Coolant and chips reach the back of this motor, so the encoder needs a cover that seals to IP67 and carries its cable connector.

The datum is the motor's rear face, heights to the rear. The face has a 70 mm recess with an O-ring step round it, 74.2 mm across and 1.15 mm deep, and M3 threads at radius 42, at 45° to the upright. Inside, the encoder's board is 50 mm across, and the screw heads on it stand up to 11.5 mm high. Screw heads at radius 30.4, 5.5 mm across, end 1.5 mm below the datum.

The connector has a 22 mm square base with M2.5 screws 16.5 mm apart. It reaches 4 mm below its base and 14 mm above, and sits on a gasket 0.5 mm thick when fitted. A 2 mm harness runs to it from the board with some slack. The whole may stand 51 mm high, connector included, inside the motor's 130 mm square. 20,000 a year.

The connector needs far more height than the board does, so I keep the cover low and raise only a turret under the connector. A thin shell with a solid turret is a die casting, in A380, painted.

The drum is 72 mm across and 14 mm high, with a 2 mm roof that clears the board's screws by 0.5 mm. Its upper edge slopes in. The turret is about 24 mm square, 22 mm high and stands 24.5 mm off the axis. Its 15 mm bore lets the harness up to the connector, which ends 36.5 mm above the motor's face. The corners outside the bore have room for the four M2.5 threads.

A 3 mm flange presses the O-ring into its step. Four ears reach out to the M3 screws, so the flange can stay small elsewhere. A lip 2 mm deep and 69.8 mm across centres the cover in the recess, and is open to 66.8 mm to pass the screw heads inside.

CAD program (build123d, mm):

```python
"""Encoder cover."""

from functools import cache
from math import cos, radians, sin, tan
from build123d import *

CORE_DRAFT = 2.5
LEAD_IN = 0.5
DIAGONALS = (45, 135, 225, 315)
COVER_FLANGE_R, COVER_FLANGE_T, COVER_R, COVER_T, COVER_LIP, COVER_PILOT_R = 39, 3, 36, 2, 2, 34.9
COVER_EAVES, COVER_CROWN_R, COVER_H = 9.5, 26, 14
COVER_ROOM_R, COVER_SCREW_R, EAR_R = 33.4, 42, 4
TURRET_X, TURRET, TURRET_H, TURRET_BORE = 24.5, 24, 22, 15
SIGNAL_HOLES = 16.5
PITCH = {2.5: 0.45, 3: 0.5, 4: 0.7, 5: 0.8}
CLEARANCE = {2.5: 2.9, 3: 3.4, 4: 4.5, 5: 5.5}
SHORT_THREAD = 6.5
UP = (Align.CENTER, Align.CENTER, Align.MIN)


def polar(r, angle):
    return (r * cos(radians(angle)), r * sin(radians(angle)))


def ring_of(r, angles, z):
    return [(*polar(r, angle), z) for angle in angles]


def lean(height, angle):
    return height * tan(radians(angle))


def corners(w, h):
    return [(x * w / 2, y * h / 2) for x, y in ((1, 1), (-1, 1), (-1, -1), (1, -1))]


SIGNAL_SCREWS = [(TURRET_X + x, y) for x, y in corners(SIGNAL_HOLES, SIGNAL_HOLES)]


def half_section(*points):
    """The half section of a round piece through points (r, z) or (r, z, fillet radius)."""
    with BuildSketch(Plane.XZ) as section:
        Polygon(*[p[:2] for p in points], align=None)
        for r, z, radius in [p for p in points if len(p) == 3]:
            fillet(section.vertices().sort_by_distance((r, z, 0))[0], radius)
    return section.sketch


def tapped_hole(d, depth):
    """A blind tapped hole below the origin, drilled three pitches deeper than its thread."""
    r, floor = (d - PITCH[d]) / 2, -depth - 3 * PITCH[d]
    with BuildPart() as hole:
        revolve(half_section((0, 0), (d / 2, 0), (d / 2, -depth), (r, -depth), (r, floor), (0, floor - lean(r, 20))), Axis.Z)
    return hole.part


def cover_room(grown=0):
    eaves, roof = COVER_EAVES - 1.2 + grown, COVER_H - COVER_T + grown
    return half_section((0, -COVER_LIP), (COVER_ROOM_R + grown, -COVER_LIP), (COVER_ROOM_R - 0.5 + grown, eaves, 1), (COVER_CROWN_R - LEAD_IN + grown, roof, 1), (0, roof))


@cache
def cover_casting():
    with BuildPart() as casting:
        with BuildSketch() as rim:
            Circle(COVER_FLANGE_R)
            with PolarLocations(COVER_SCREW_R - EAR_R, 4, DIAGONALS[0]):
                SlotOverall(4 * EAR_R, 2 * EAR_R)
            with Locations((TURRET_X, 0)):
                RectangleRounded(2 * (COVER_FLANGE_R - TURRET_X), TURRET + 4, 3)
            fillet([v for v in rim.vertices() if abs(Vector(v).length - COVER_FLANGE_R) < 0.01 and abs(v.Y) > 1], 2)
        extrude(amount=COVER_FLANGE_T, taper=CORE_DRAFT)
        revolve(half_section((0, -COVER_LIP), (COVER_PILOT_R - 0.1, -COVER_LIP), (COVER_PILOT_R, 0), (COVER_R, 0), (COVER_R - 0.4, COVER_EAVES, 3), (COVER_CROWN_R, COVER_H, 3), (0, COVER_H)), Axis.Z)
        with BuildSketch():
            with Locations((TURRET_X, 0)):
                RectangleRounded(TURRET + 1, TURRET + 1, 3.5)
        extrude(amount=TURRET_H, taper=1.5)
        revolve(cover_room(), Axis.Z, mode=Mode.SUBTRACT)
        with Locations((TURRET_X, 0, COVER_EAVES - COVER_T)):
            Cone(TURRET_BORE / 2 + 0.7, TURRET_BORE / 2, TURRET_H - COVER_EAVES + COVER_T, align=UP, mode=Mode.SUBTRACT)
        with Locations(*ring_of(COVER_SCREW_R, DIAGONALS, 0)):
            Cone(CLEARANCE[3] / 2 + 0.25, CLEARANCE[3] / 2, COVER_FLANGE_T, align=UP, mode=Mode.SUBTRACT)
    return casting.part


with BuildPart() as cover:
    add(cover_casting())
    with Locations(*[(x, y, TURRET_H) for x, y in SIGNAL_SCREWS]):
        add(tapped_hole(2.5, SHORT_THREAD), mode=Mode.SUBTRACT)

result = cover.part
```
